Behind a small window, a yellow plastic flag tells the operator that the breaker's closing spring is charged. Please design the cam that lifts it.

The cam sits on a 16 mm shaft and has to slide to its place over the shaft's bearing journal. A 5 x 5 mm key stands 2 mm proud of the shaft there, pointing to the front when the spring is charged. There is 8 mm of room along the shaft.

The flag swings on a pivot 28 mm in front of the shaft's axis and 56 mm above it. Its tail has a round end of 4.5 mm radius, centred 35 mm in front of the axis when the flag is level and showing. Firing the spring turns the shaft 162°, clockwise seen from the right. The flag, 64 mm in front of its pivot, must then drop at least 12.5 mm to leave the window. Only its own weight, under 0.5 N, keeps the tail on the cam. Build rate: 300 a year.

A plain eccentric does this job: a 44 mm disc, 6 mm thick, with its centre 8 mm off the shaft's axis. It has no step for the plastic tail to catch on.

With the spring charged, the 30 mm high side faces the tail and holds the flag within half a degree of level. After 162° the radius there is about 14 mm. The tail follows and the flag swings 16°, so it drops 64 × sin 16° = 17.6 mm. That is 5 mm more than it needs.

The keyway is on the high side, where there is metal to spare. The thin side still has 14 - 8 = 6 mm round the bore. The bore is 16.03 mm, so that it slides over the journal.

The load is next to nothing, so C45 plate is used unhardened. The disc is laser cut, its bore reamed and its keyway broached, then it is tumbled and blackened.

CAD program (FreeCAD, mm):

```python
"""Flag cam."""

import FreeCAD as App
import Part
from FreeCAD import Vector

SLIP_BORE = 16.03
KEY_W = 5
KEYWAY_TOP = 10.3
THICKNESS = 6

cam = Part.makeCylinder(44 / 2, THICKNESS, Vector(-8, 0, 0))

# A hub's bore, with a keyway for DIN 6885 5 x 5.
bore = Part.makeCylinder(SLIP_BORE / 2, THICKNESS)
keyway = Part.makeBox(KEYWAY_TOP, KEY_W, THICKNESS, Vector(-KEYWAY_TOP, -KEY_W / 2, 0))
cam = cam.cut(bore).cut(keyway).removeSplitter()

result = cam
Part.show(result)
```
